The part wanted is the fixed core of a direct-drive propeller motor. It stands on a pod's roof and carries stator and bearings; 400 a year, in dew and dust.

Heights are from the roof's top face. The roof is 3 mm thick with a pilot recess of 33.04 mm, 1.9 deep, and four 4.5 mm holes on a 50 mm circle, reached from below. Three lead grommets on one side come in to 31.5 mm radius.

The stator has a 36 mm bore and sits from 12 to 30; its coils hang down to 9 from 26 mm radius outward. Two sealed 6001 bearings (12 x 28 x 8) lie at -1.5 to 6.5 and 20 to 28. The rotor pulls up with 150 N through the lower one, and torque peaks at 8 N m. A wave washer, 1.4 high when fitted, must push the upper outer ring upward with 40 N.

Nearly every surface is round about one axis, so I turn it from 6061-T6 and only drill and tap the screw holes.

A land of 24 mm bore is left between the bearing seats, from 6.5 to 18.6 mm. The lower bearing pushes up against its underside. Lift and preload add to 190 N on 163 mm², just over 1 MPa. The wave washer stands on its top and pushes the upper ring the same way, so neither bearing runs unloaded.

The tower is 35.96 mm outside, a bonding fit in the stator, and leaves a 4 mm wall round the bearings. A 40 mm shoulder sets the stator's height. The flange is 60 mm across, clear of the grommets, and 7 mm thick. That gives the M4 screws a full thread and keeps 2 mm under the coils. A 33 mm spigot centres it on the roof.

The tower and upper seat come from one chucking, and the flange, spigot and lower seat from a second in bored soft jaws.

The part in CadQuery (millimetres):

```python
"""Motor base. Flange and bearing tower. The lower bearing takes the lift against the land between the seats; the wave washer on the land pushes the upper one the same way."""

import math
import cadquery as cq

LEAD_IN = 0.5


def polar(r, angle):
    return r * math.cos(math.radians(angle)), r * math.sin(math.radians(angle))


BEARING_D = 28
BEARING_W = 8
BASE_D, BASE_T, BASE_SPIGOT, BASE_SPIGOT_H = 60, 7, 33, 1.5
BASE_SCREWS = [polar(25, 45 + 90 * k) for k in range(4)]
BASE_SHOULDER, BASE_LAND, BEARING_SUNK = 40, 24, 2
BOND = 0.04  # play of a bonded or piloted seat
STATOR_BORE = 36
STATOR_H = 18
STATOR_Z = 12
TOWER_TOP = STATOR_Z + STATOR_H
BEARING_ZS = (-BASE_SPIGOT_H, TOWER_TOP - BEARING_SUNK - BEARING_W)
WAVE_H = 1.4
LAND_ZS = (BEARING_ZS[0] + BEARING_W, BEARING_ZS[1] - WAVE_H)


def revolved(profile):
    """A turned piece from its (radius, z) outline."""
    return cq.Workplane("XZ").polyline(profile).close().revolve(360, (0, 0, 0), (0, 1, 0))


seat, tower, low, (under, over) = BEARING_D / 2, (STATOR_BORE - BOND) / 2, -BASE_SPIGOT_H, LAND_ZS
base = revolved([(seat + LEAD_IN, low), (BASE_SPIGOT / 2, low), (BASE_SPIGOT / 2, 0), (BASE_D / 2, 0), (BASE_D / 2, BASE_T), (BASE_SHOULDER / 2, BASE_T),
                 (BASE_SHOULDER / 2, STATOR_Z), (tower, STATOR_Z), (tower, TOWER_TOP - LEAD_IN), (tower - LEAD_IN, TOWER_TOP), (seat + LEAD_IN, TOWER_TOP),
                 (seat, TOWER_TOP - LEAD_IN), (seat, over), (BASE_LAND / 2, over), (BASE_LAND / 2, under), (seat, under), (seat, low + LEAD_IN)])
base = base.copyWorkplane(cq.Workplane("XY", origin=(0, 0, BASE_T))).pushPoints(BASE_SCREWS).hole(4)

result = base
```
